The soft grip for one handle of a pair of hedge shears. Positions are from the far end of the handle tube.

**Fits on:** an anodised oval tube, 28 × 20 mm outside and 24.4 × 16.4 mm inside. Each broad side has three flutes at 8 mm pitch, 0.7 mm deep, radius 2.5 mm. Under the middle flutes the wall is 3.2 mm thick. An 8 mm hole goes through both broad sides at 15 mm.

**Must do:**
- cover the ends of a cross pin at 117.5 mm;
- take a gloved palm 100 mm wide and stay put in a wet hand;
- carry 200 N of squeeze, and resist 200 N pulling it off the tube;
- close the tube's end, yet let out air and water.

**Room:** no more than 40 mm wide, so that the fingers clear the other grip.

It is pushed on by hand, without glue. We need 100,000 a year.

Thermoplastic rubber stretches over the tube and can be stripped from a long mould core, so no glue or second part is needed.

The bore is moulded 1.5 mm smaller than the tube in both directions and clamps it. Ribs inside fill the flutes and resist twisting. Two barbs, 7.6 mm across, snap into the tube's holes, with ramps toward the mouth and steep faces against pulling off. They are 2 mm high from the bore's oval, but stand across the middle ribs, so the steep faces catch only about 1.3 mm. Whether they hold 200 N must be tested.

A bore 130 mm deep runs 12.5 mm past the pin's centre. At the mouth a funnel, slightly wider than the tube, lets the grip start by hand.

Outside, a 35 × 27.5 mm barrel has 120 mm of pebbled grain. It flares to 37 mm at the front and 36 mm at the rear, to keep the palm in place. The closed end is a hollow dome, 4 mm thick at the crown. A 2.5 mm hole in its side, just beyond the tube's end, lets out air during fitting and water later.

The model, in CadQuery:

```python
"""Grip. Its mouth is at z = 0, and the tube's far end comes to z = GRIP_DEPTH."""

from math import atan2, cos, degrees, pi, sin, sqrt
import cadquery as cq

TUBE_W, TUBE_H = 28, 20
TUBE_WALL = 1.8
FLUTE_PITCH, FLUTE_R, FLUTE_DEPTH, FLUTE_BLEND = 8, 2.5, 0.7, 1  # three flutes in each broad side
BORE_W, BORE_H = TUBE_W - 2 * TUBE_WALL, TUBE_H - 2 * TUBE_WALL
PLAY = 0.15
LEAD_L, LEAD = 3, 1  # lead-ins: length and depth
GRIP_W, GRIP_H, GRIP_L = 35, 27.5, 142
CUFF_W, CUFF_L, CUFF_STEP = 33, 11, 0.6
FLARE_W, FLARE_L, SEAM_W, DOME_W, DOME_L = 37, 10, 36, 35.5, 11
GRAINS, GRAIN_ROWS, GRAIN_H = 36, 80, 0.25  # pebbles round the barrel, their rows, their height
GRIP_DEPTH, GRIP_STRETCH, GRIP_END_WALL, DRAIN_D = 130, 1.5, 4, 2.5
CATCH_D = 7.6
CATCH_H = 2
CATCH_AT = 15


def off_oval(x, up, out):
    """The place that lies so far outside the tube's oval, above (up = 1) or below x."""
    a, b = TUBE_W / 2, TUBE_H / 2
    on = cq.Vector(x, up * b * sqrt(1 - (x / a) ** 2))
    return on + cq.Vector(on.x / a**2, on.y / b**2).normalized() * out


def flutes(out=FLUTE_R - FLUTE_DEPTH, xs=(-FLUTE_PITCH, 0, FLUTE_PITCH)):
    """The centres of the flutes, or of ribs that run in them."""
    return [off_oval(x, up, out) for x in xs for up in (1, -1)]


def fluted(w, h, centres, radius):
    """An oval with round grooves."""
    a, b = w / 2, h / 2

    def inside(t, depth):
        """The place that lies so deep inside the oval at its parameter t."""
        return cq.Vector(a * cos(t), b * sin(t)) - cq.Vector(cos(t) / a, sin(t) / b).normalized() * depth

    def blend(centre, side):
        """The oval's parameter where the blend on this side of a groove begins."""
        near = atan2(centre.y / b, centre.x / a)
        far = near + side * 0.4
        for _ in range(50):
            t = (near + far) / 2
            if (inside(t, FLUTE_BLEND) - centre).Length < radius + FLUTE_BLEND:
                near = t
            else:
                far = t
        return near

    def arc(start, end, centre, r):
        """The short arc about a centre."""
        middle = centre + (start + end - centre * 2).normalized() * r
        return cq.Edge.makeThreePointArc(start, middle, end)

    centres = sorted(centres, key=lambda c: atan2(c.y, c.x))
    spans = [(blend(c, -1), blend(c, 1)) for c in centres]
    edges = []
    for k, (centre, (t1, t2)) in enumerate(zip(centres, spans)):
        c1, c2 = inside(t1, FLUTE_BLEND), inside(t2, FLUTE_BLEND)
        g1, g2 = [centre + (c - centre).normalized() * radius for c in (c1, c2)]
        following = spans[(k + 1) % len(spans)][0]
        edges += [
            arc(inside(t1, 0), g1, c1, FLUTE_BLEND),
            arc(g1, g2, centre, radius),
            arc(g2, inside(t2, 0), c2, FLUTE_BLEND),
            cq.Edge.makeEllipse(a, b, angle1=degrees(t2), angle2=degrees(following)),
        ]
    return cq.Wire.assembleEdges(edges)


def turned_oval(profile, ratio):
    """A profile on the XZ plane, turned about Z and then squashed along Y."""
    squash = cq.Matrix([[1, 0, 0, 0], [0, ratio, 0, 0], [0, 0, 1, 0]])
    turned = profile.revolve(360, (0, 0, 0), (0, 1, 0))
    return cq.Workplane(obj=turned.val().transformGeometry(squash))


def dome_profile(w, bottom, top):
    """Half of a round cap that is level at its top."""
    rise = top - bottom
    radius = ((w / 2) ** 2 + rise**2) / (2 * rise)
    return cq.Workplane("XZ").moveTo(0, top).radiusArc((w / 2, bottom), radius).lineTo(0, bottom).close()


def grip_body():
    """A smooth cuff and dome, and between them a grained barrel that flares at both ends."""
    seam = GRIP_L - DOME_L
    cuff_profile = cq.Workplane("XZ").polyline(
        [(0, 0), (CUFF_W / 2, 0), (FLARE_W / 2 - CUFF_STEP, CUFF_L), (0, CUFF_L)]
    ).close()
    cuff = turned_oval(cuff_profile, GRIP_H / GRIP_W)
    dome = turned_oval(dome_profile(DOME_W, seam, GRIP_L), GRIP_H / GRIP_W)
    # staggered pebbles, which fade toward the mould's parting
    turns = [k * pi / GRAINS for k in range(2 * GRAINS)]
    rings = []
    for row in range(GRAIN_ROWS + 1):
        z = CUFF_L + (seam - CUFF_L) * row / GRAIN_ROWS
        width = GRIP_W + sum((w - GRIP_W) * max(1 - abs(z - end) / FLARE_L, 0) ** 2 for w, end in ((FLARE_W, CUFF_L), (SEAM_W, seam)))
        radii = [(width + (-1) ** (row + k) * GRAIN_H * abs(sin(turn))) / 2 for k, turn in enumerate(turns)]
        points = [cq.Vector(r * cos(turn), r * sin(turn) * GRIP_H / GRIP_W, z) for r, turn in zip(radii, turns)]
        rings.append(cq.Wire.assembleEdges([cq.Edge.makeSpline(points, periodic=True)]))
    barrel = cq.Workplane(obj=cq.Solid.makeLoft(rings, True))
    return barrel.union(cuff).union(dome)


def barb(d, h):
    """A round barb on the XY plane: h high at -x, where it holds, and ramped down to nothing at +x."""
    half = (d + PLAY) / 2
    ramp = (
        cq.Workplane("XZ")
        .polyline([(-half, -h), (half, -h), (half, 0), (-half, h)])
        .close()
        .extrude(d, both=True)
    )
    return cq.Workplane("XY").cylinder(2 * h, d / 2).intersect(ramp)


def grip_room():
    """The bore, whose ribs fill the tube's flutes; a shoulder for the tube's end, and the hollow of the dome."""
    w, h = TUBE_W - GRIP_STRETCH, TUBE_H - GRIP_STRETCH
    crown = turned_oval(dome_profile(BORE_W, GRIP_DEPTH, GRIP_L - GRIP_END_WALL), BORE_H / BORE_W)
    section = fluted(w, h, flutes(FLUTE_R - FLUTE_DEPTH - GRIP_STRETCH / 2), FLUTE_R)
    bore = cq.Workplane("XY").newObject([section]).toPending().extrude(GRIP_DEPTH)
    # the mouth is a funnel
    mouth = (
        cq.Workplane("XY")
        .ellipse(w / 2 + LEAD, h / 2 + LEAD)
        .workplane(offset=2 * LEAD_L)
        .ellipse(w / 2 - LEAD, h / 2 - LEAD)
        .loft()
    )
    place = cq.Plane(origin=(0, h / 2, GRIP_DEPTH - CATCH_AT), xDir=(0, 0, -1), normal=(0, -1, 0))
    catch = cq.Workplane(obj=barb(CATCH_D, CATCH_H).val().moved(place.location))
    return (
        bore.union(crown)
        .union(mouth)
        .cut(catch)
        .cut(catch.rotate((0, 0, 0), (0, 0, 1), 180))
    )


# a hole under the dome lets air and water out
drain = cq.Workplane("XZ", origin=(0, 0, GRIP_DEPTH + DRAIN_D)).circle(DRAIN_D / 2).extrude(GRIP_H)

result = grip_body().cut(grip_room()).cut(drain)
```
